Background: the rear bearing of a servo motor must slide endways by about 0.2 mm as the shaft and the aluminium body warm up. It needs a hard seat in an aluminium carrier.

Requirements, measured from the floor of the carrier's bore:

- Carrier bore 68.00, 21 deep, in a hub 80 outside at the mouth; the floor is open to 36.8.
- Bearing 62 outside and 16 wide, lying from 4 to 20.
- A wave spring, 51 inside and 61 outside, is squeezed to 2 mm behind the bearing and pushes with 250 N.
- Cross load on the bearing: 490 N.
- The seat stays fixed in the carrier up to 120 °C.
- Press fits in our shop end at 0.1 mm of interference.
- 1,200 are needed a year.

A sliding outer ring would wear aluminium, so the seat is C45 steel, turned with its press diameter and bearing bore in one chucking.

The outside is 68.09. Of that 0.09 mm interference, 100 K takes about 0.066, so the sleeve stays tight, and the fit is within the shop's presses. Pressing closes the 62.06 bore by an estimated 0.035 mm and leaves about 0.025 mm for the bearing to slide.

A 2 mm lip at the bottom gives the spring a steel face. Its 54 mm hole leaves the spring's outer 3.5 mm supported. Lip, spring and bearing take 20 mm, and the sleeve is 21 long, so the whole outer ring is carried. A 1 mm long lead-in starts the sleeve in the carrier, and a chamfer in the mouth guides the bearing.

CAD program (CadQuery, mm):

```python
"""Bearing sleeve."""

import cadquery as cq

WARM_SHRINK = 0.09  # interference of the aluminium carrier on the sleeve: still tight at 120 C
BREAK = 0.5  # lead-in chamfers
MOUTH = 0.3  # chamfer of the outer edge at the open end
REAR_BEARING = (30, 62, 16)
SLEEVE_D, SLEEVE_L, SLEEVE_LIP, SLEEVE_BORE = 68, 21, 2, 54


def half_section(*points):
    """The half section of a round piece, from its corners as (diameter, z)."""
    return cq.Workplane("XZ").polyline([(d / 2, z) for d, z in points]).close()


SLEEVE_SEAT_D = REAR_BEARING[1] + 0.06  # closes by 0.035 when it is pressed in, and the bearing still slides
SLEEVE_OUTSIDE = [(SLEEVE_D + WARM_SHRINK - 2 * MOUTH, SLEEVE_L), (SLEEVE_D + WARM_SHRINK, SLEEVE_L - MOUTH), (SLEEVE_D + WARM_SHRINK, 1), (SLEEVE_D + WARM_SHRINK - 1, 0)]
SLEEVE_INSIDE = [(SLEEVE_SEAT_D + 2 * BREAK, SLEEVE_L), (SLEEVE_SEAT_D, SLEEVE_L - BREAK), (SLEEVE_SEAT_D, SLEEVE_LIP), (SLEEVE_BORE, SLEEVE_LIP), (SLEEVE_BORE, 0)]

sleeve = half_section(*SLEEVE_OUTSIDE, *SLEEVE_INSIDE[::-1]).revolve(360, (0, 0, 0), (0, 1, 0))

result = sleeve
```
